Two fingers lift a spring-loaded syringe clamp by this knob, then turn it a quarter turn aside. The lift takes up to 16 N and the turn 18 N mm. Fingers may be gloved and wet.

The knob also fastens the clamp. An M5 stud stands 7 mm above a flat plate, 18 mm wide, and the knob must draw the plate down onto the post's shoulder and stay tight when turned. Measure from the plate's top face, on the stud's axis. When the clamp is turned aside, a 32 mm syringe barrel passes 10 mm from that axis, and the widest that the clamp takes, 38 mm, passes 7 mm from it. The clamp at its highest has 33 mm free above the plate. Ethanol wipes, 4 to 40 °C. Annual quantity 1,500.

Lifting 16 N with wet gloves should not rely on friction, so the fingers need an edge to pull under. The knob has an 11 mm neck below a 16 mm head, which gives a ledge of 2.5 mm all round. The neck is straight for 7.5 mm, room for fingertips above the plate, and a short cone leads out to the head at 9 mm.

It is a round part, turned in one piece from aluminium 6061 and black anodised. At 16 mm across it stays 2 mm clear of the passing 32 mm barrel, and at 16 mm high it is well inside the free height. It does not clear a 38 mm barrel that comes straight down: the head is 1 mm in its way and the plate's edge 2 mm, so a smaller head alone would not help. Barrels of 34 mm and more must go in from the side away from the post, below the plate, while the clamp is held fully up and aside. The pump's instructions must say so. The top is domed by 2.5 mm.

The M5 thread is blind and 9 mm deep, with the core drilled 2 mm further. The 7 mm stud therefore never bottoms, and the neck's flat foot clamps the plate. Thread lock keeps it tight when the clamp is turned.

The part in build123d (millimetres):

```python
"""Clamp knob."""

import math
from build123d import *

def tan(degrees):
    return math.tan(math.radians(degrees))


KNOB_D, KNOB_H, KNOB_DOME, KNOB_NECK, KNOB_WAIST, KNOB_UNDER = 16, 16, 2.5, 11, 7.5, 9
STUD_D = 5
KNOB_TAP = 9
DOWN = (Align.CENTER, Align.CENTER, Align.MAX)


def drilled(d, depth, core=None):
    """A blind hole down from the origin; a tapped one runs on at its core size, to the point of its drill."""
    with BuildPart() as hole:
        Cylinder(d / 2, depth, align=DOWN)
        if core:
            Cylinder(core / 2, depth + 2, align=DOWN)
            with Locations((0, 0, -depth - 2)):
                Cone(0, core / 2, core / 2 / tan(59), align=DOWN)
    return hole.part


KNOB_EDGE = KNOB_H - KNOB_DOME
KNOB_DOME_R = ((KNOB_D / 2) ** 2 + KNOB_DOME**2) / (2 * KNOB_DOME)

with BuildPart() as knob:
    with BuildSketch(Plane.XZ):
        with BuildLine():
            Polyline((0, KNOB_H), (0, 0), (KNOB_NECK / 2, 0), (KNOB_NECK / 2, KNOB_WAIST), (KNOB_D / 2, KNOB_UNDER), (KNOB_D / 2, KNOB_EDGE))
            RadiusArc((KNOB_D / 2, KNOB_EDGE), (0, KNOB_H), -KNOB_DOME_R)
        make_face()
    revolve()
    with Locations(Rotation(180, 0, 0)):
        add(drilled(STUD_D, KNOB_TAP, 4.2), mode=Mode.SUBTRACT)  # M5

result = knob.part
```
